In the middle of each end of a welded machine frame stands an upright that carries the top rail and parts two openings. Measured from the floor, it stands on a foot plate at 80 mm and meets the underside of a 100 mm wide rail at 2,100 mm; on both sides it takes a 100 mm wide sill, between 60 and 180 mm, and a 100 mm wide deck rail, between 740 and 780 mm, while the corner posts' inner faces are 1,760 mm apart and each opening must stay at least 800 mm wide. If the 3,500 kg machine rocks on three feet, the upright carries 12 kN; it is wiped down daily with cleaning agents, and 24 are needed a year.

The two levels fix the length: 2,100 less 80 is 2,020 mm. I take stainless 304 box section, which is closed to dirt, welds to the rails all round and needs only a saw cut at each end.

The section is 100 x 140 x 4 mm. The 100 mm matches the sills and rails, so their faces run flush. The 140 mm lies across the machine's end and leaves two openings of (1,760 - 140) / 2 = 810 mm.

Strength doesn't decide the wall. With 1,815 mm² of steel, 12 kN gives 6.6 MPa. Euler's buckling load over 2,020 mm is above 1,000 kN, so the post would yield first, at 205 MPa or about 370 kN. The 4 mm are there for a sound weld. The outer corners have a radius of 8 mm, which wipes clean. Nothing is fed through this post, so it has no holes.

The model, in CadQuery:

```python
"""Centre post."""

import cadquery as cq

HEIGHT = 2200
SILL_Z = 60
POST = 100
CENTRE_POST = 140
TOP_H = 100
WALL = 4
TUBE_R = 8
FOOT_PLATE_T = 20
POST_Z = SILL_Z + FOOT_PLATE_T
TOP_Z = HEIGHT - TOP_H


def tube(w, h, length, wall=WALL):
    """Box section about its middle, along Z."""
    outer = cq.Workplane("XY").box(w, h, length).edges("|Z").fillet(TUBE_R)
    bore = cq.Workplane("XY").box(w - 2 * wall, h - 2 * wall, length).edges("|Z").fillet(TUBE_R - wall)
    return outer.cut(bore)


result = tube(POST, CENTRE_POST, TOP_Z - POST_Z)
```
